The front of a rover ends in a low ledge, closed by an 8 mm aluminium plate 270 mm wide and 60 mm high that carries the structure. Six countersunk M8 heads show on its face. We want a clean painted face over it, which people will lean on and stones will hit. Measured from the plate's centre, four M8 screws at ±120 mm across and ±15 mm up go through both pieces into the rails behind. The face itself carries no structural load. Two a year.

Since the thick plate behind does the work, this one only has to cover it and take knocks. It is 3 mm 5052-H32, laser-cut flat. It is backed almost all over, so it can hardly dent inward.

It is 274 × 60 mm, which puts it 2 mm past the thick plate at each end and hides that plate's edge from the front. The four rail screws clamp it through 9 mm holes, so it needs no fixings of its own and can be swapped when scratched. The six sunk heads disappear behind it.

Corners are rounded 2 mm, and the blank is tumbled because hands meet its edges. White powder coat finishes it.

The model, in build123d:

```python
"""Ledge plate."""

from collections import namedtuple
from math import radians, sin, tan
from build123d import *

PITCH = {2.5: 0.45, 3: 0.5, 4: 0.7, 5: 0.8, 6: 1.0, 8: 1.25, 10: 1.5, 12: 1.75, 16: 2.0}  # ISO 261 coarse
TAP_DRILL = {2.5: 2.05, 3: 2.5, 4: 3.3, 5: 4.2, 6: 5.0, 8: 6.8, 10: 8.5, 12: 10.2, 16: 14.0}
CLEARANCE = {2.5: 2.9, 3: 3.4, 4: 4.5, 5: 5.5, 6: 6.6, 8: 9.0, 10: 11.0, 12: 13.0}  # ISO 273 medium; M12 fine
Z = Vector(0, 0, 1)
SIDES = (-1, 1)
CELL = 30
DECK_Y = 120
LEDGE_PLATE_Y = 137
LEDGE_PLATE_T = 3
Bore = namedtuple("Bore", "at along d depth tap tap_depth sink reamed", defaults=(0, 0, 0, False))


def plain(at, along, d, depth, sink=0):
    return Bore(Vector(at), Vector(along), d, depth, sink=sink)


def tapped(at, along, m, depth):
    """A thread of that depth; the drill runs three pitches on."""
    return Bore(Vector(at), Vector(along), TAP_DRILL[m], depth + 3 * PITCH[m], m, depth)


def drill(bores):
    """Cuts the holes into the part that is being built. Threads stand at their major diameter."""
    tools = []
    for b in bores:
        mouth = (b.tap or b.d) / 2
        wall = [(b.sink / 2, -0.01), (b.sink / 2, 0), (mouth, b.sink / 2 - mouth)] if b.sink else [(mouth, -0.01)]
        if b.tap:
            wall += [(mouth, b.tap_depth), (b.d / 2, b.tap_depth)]
        profile = [(0, -0.01), *wall, (b.d / 2, b.depth), (0, b.depth + 0.3 * b.d)]
        tools.append(Plane(b.at, z_dir=b.along) * Solid.revolve(half_section(profile), 360, Axis.Z))
    add(tools, mode=Mode.SUBTRACT)


def chamfered(points):
    """A polygon in which a third number chamfers that corner."""
    out = []
    for k, p in enumerate(points):
        here = Vector(*p[:2])
        near = [here + (Vector(*q[:2]) - here).normalized() * p[2] for q in (points[k - 1], points[(k + 1) % len(points)])] if len(p) > 2 else [here]
        out += [(round(v.X, 4), round(v.Y, 4)) for v in near]
    return out


def half_section(points):
    """The (radius, z) outline of a round piece, ready to revolve about z."""
    return Face(Wire.make_polygon([(r, 0, z) for r, z in chamfered(points)]))


def outline(points, plane=Plane.XY):
    """A flat face through points; a third number rounds that corner."""
    edges, ends = [], []
    for k, p in enumerate(points):
        here = Vector(*p[:2])
        if len(p) < 3:
            ends.append((here, here))
            continue
        a, b = ((Vector(*q[:2]) - here).normalized() for q in (points[k - 1], points[(k + 1) % len(points)]))
        half = radians(a.get_angle(b)) / 2
        ends.append((here + a * (p[2] / tan(half)), here + b * (p[2] / tan(half))))
        edges.append(Edge.make_three_point_arc(ends[-1][0], here + (a + b).normalized() * (p[2] / sin(half) - p[2]), ends[-1][1]))
    edges += [Edge.make_line(a[1], b[0]) for a, b in zip(ends, ends[1:] + ends[:1]) if (a[1] - b[0]).length > 1e-6]
    face = Face(Wire(edges))
    return plane * (face if face.normal_at().Z > 0 else -face)


def oblong(x0, x1, y0, y1, r=3):
    return outline([(x, y, r) if r else (x, y) for x, y in ((x0, y0), (x1, y0), (x1, y1), (x0, y1))])


def through(x, y, t, m=0, tap=0, d=0):
    """A hole down through a plate: clearance for m, tapped, or of diameter d."""
    return tapped((x, y, t), -Z, tap, t + 2 * PITCH[tap]) if tap else plain((x, y, t), -Z, d or CLEARANCE[m], t + 0.5)


def rail_end_bores(t):
    return [through(s * DECK_Y, h * CELL / 2, t, 8) for s in SIDES for h in SIDES]


face = oblong(-LEDGE_PLATE_Y, LEDGE_PLATE_Y, -CELL, CELL, 2)
thickness = LEDGE_PLATE_T
bores = rail_end_bores(LEDGE_PLATE_T)
windows = ()

with BuildPart() as part:
    extrude(face, thickness, Z)
    for window in windows:
        extrude(window, thickness, Z, mode=Mode.SUBTRACT)
    if bores:
        drill(bores)

result = part.part
```
